Needed: a bracket that passes a ball nut's thrust to the sheet carriage below it. Datum: the screw's axis, at the plane where the nut's flange seats; x points to the flange, y to the rear.

- Nut: body 37 mm across, reaching to x −30 with its end cap; four M5 screws on a 47 mm circle, 30° above and below level.
- The nut must never leave its 20 mm shaft, and both shaft ends may be obstructed.
- Seat: 33.5 mm below the axis, on shims along both sides of the foot.
- M6 screws, driven from above with the nut in place: x −46 and −24, y ±28. 4 mm pins, 7.5 mm high: (−50, −8) and (−26, 14).
- Stay between x −68 and 28, where the carriage meets its stops.
- Thrust: 540 N either way along x.
- Dry hall, light oil mist; 50 a year.

A closed ring could only be threaded on over a shaft end. This bore is open at the top by a 22 mm slot, so the bracket is raised round the 20 mm shaft from below, beside the nut, and then slides onto it. About 287° of the 37 mm bore remains to centre the nut.

The form is an angle: a 10 mm upright with four M5 threads, and a foot 70 x 55 x 12.5 mm. The foot's top lies 2.5 mm below the nut's body. The M6 screws stand outside the nut, so a driver reaches them straight from above.

Through the lower M5 holes, the weakest section, 540 N x 11.75 mm on 31 x 10 mm gives about 12 MPa. Aluminium 6061-T6 carries that and keeps the moving mass low.

It is milled from a block, with the bore finished before the slot opens it. One pin has a round hole and the other a slot aimed at it. Anodising protects the surface.

The model, in build123d:

```python
"""Nut bracket. An angle whose bore is open at the top: it passes over the shaft and slides onto the nut, which never leaves the screw."""

import math
from build123d import *

CLEARANCE = {2: 2.2, 2.5: 2.7, 3: 3.4, 4: 4.5, 5: 5.5, 6: 6.6}
DOWEL_SLIP = 4.02
LEAD_IN = 0.5
DOWEL_SLOT_L, DOWEL_MOUTH_D, DOWEL_DRILL_D = 5, 5.6, 3.85
SHIM_T = 0.5
BASE_T = 7
BLOCK_H = 24
DECK_T = 4
DECK_Z = BASE_T + BLOCK_H
DECK_TOP = DECK_Z + DECK_T
STAND_DROP = 62
AXIS_Z = BASE_T + STAND_DROP
NUT_D = 37
NUT_CIRCLE, NUT_HOLE_ANGLES = 47, (30, 150, 210, 330)
NUT_HOLES = [(NUT_CIRCLE / 2 * math.cos(math.radians(a)), NUT_CIRCLE / 2 * math.sin(math.radians(a))) for a in NUT_HOLE_ANGLES]
BRACKET_W, BRACKET_L, BRACKET_T, BRACKET_TOP = 70, 55, 10, 20  # top: above the screw's axis
BRACKET_SLOT, BRACKET_SLOT_CHAMFER = 22, 3
BRACKET_DROP = AXIS_Z - DECK_TOP - SHIM_T
BRACKET_FOOT_T = 12.5
BRACKET_SCREWS = [(x, y) for x in (-46, -24) for y in (-28, 28)]
BRACKET_DOWELS = [(-50, -8), (-26, 14)]
CORNER = 5
STANDING = (Align.CENTER, Align.MIN)


def rims(builder, d, axis, at):
    """The round edges of diameter d that lie at this place along the axis."""
    circles = builder.edges().filter_by(GeomType.CIRCLE).filter_by(lambda e: abs(2 * e.radius - d) < 0.005)
    return circles.filter_by_position(axis, at - 0.01, at + 0.01)


def dowel_slot(dowels):
    """The slot for a foot's second pin."""
    (x0, y0), (x1, y1) = dowels
    with BuildSketch() as slot, Locations((x1, y1)):
        SlotOverall(DOWEL_SLOT_L, DOWEL_SLIP, rotation=math.degrees(math.atan2(y1 - y0, x1 - x0)))
    return slot.sketch


def on_sole(points, drop):
    """Places on a foot's underside, facing down."""
    return [Plane((x, y, -drop), z_dir=(0, 0, -1)) for x, y in points]


slot = Pos(0, 0, -BRACKET_DROP) * dowel_slot(BRACKET_DOWELS)
with BuildPart() as bracket:
    with BuildSketch(Plane.YZ) as fork:
        with Locations((0, -BRACKET_DROP)):
            Rectangle(BRACKET_W, BRACKET_DROP + BRACKET_TOP, align=STANDING)
        chamfer(fork.vertices().group_by(Axis.Y)[-1], CORNER)
        Circle(NUT_D / 2, mode=Mode.SUBTRACT)
    extrude(amount=-BRACKET_T)
    chamfer(rims(bracket, NUT_D, Axis.X, 0), LEAD_IN)
    with BuildSketch(Plane.YZ):
        Rectangle(BRACKET_SLOT, BRACKET_TOP, align=STANDING)
    extrude(amount=-BRACKET_T, mode=Mode.SUBTRACT)
    chamfer(bracket.edges().filter_by(Axis.X).group_by(Axis.Z)[-1].sort_by(Axis.Y)[1:3], BRACKET_SLOT_CHAMFER)
    with BuildSketch(Plane.YZ), Locations((0, -BRACKET_DROP)):
        Rectangle(BRACKET_W, BRACKET_FOOT_T, align=STANDING)
    extrude(amount=-BRACKET_L)
    with Locations(Plane.YZ), Locations(*NUT_HOLES):
        Hole(5 / 2)
    with Locations(*on_sole(BRACKET_SCREWS, BRACKET_DROP)):
        Hole(CLEARANCE[6] / 2, BRACKET_FOOT_T)
    extrude(slot, amount=BRACKET_FOOT_T, mode=Mode.SUBTRACT)
    with Locations(on_sole(BRACKET_DOWELS, BRACKET_DROP)[0]):
        Hole(DOWEL_SLIP / 2, BRACKET_FOOT_T)
    with Locations(*on_sole(BRACKET_DOWELS, BRACKET_DROP)):
        CounterSinkHole(DOWEL_DRILL_D / 2, DOWEL_MOUTH_D / 2, BRACKET_FOOT_T, counter_sink_angle=90)

result = bracket.part
```
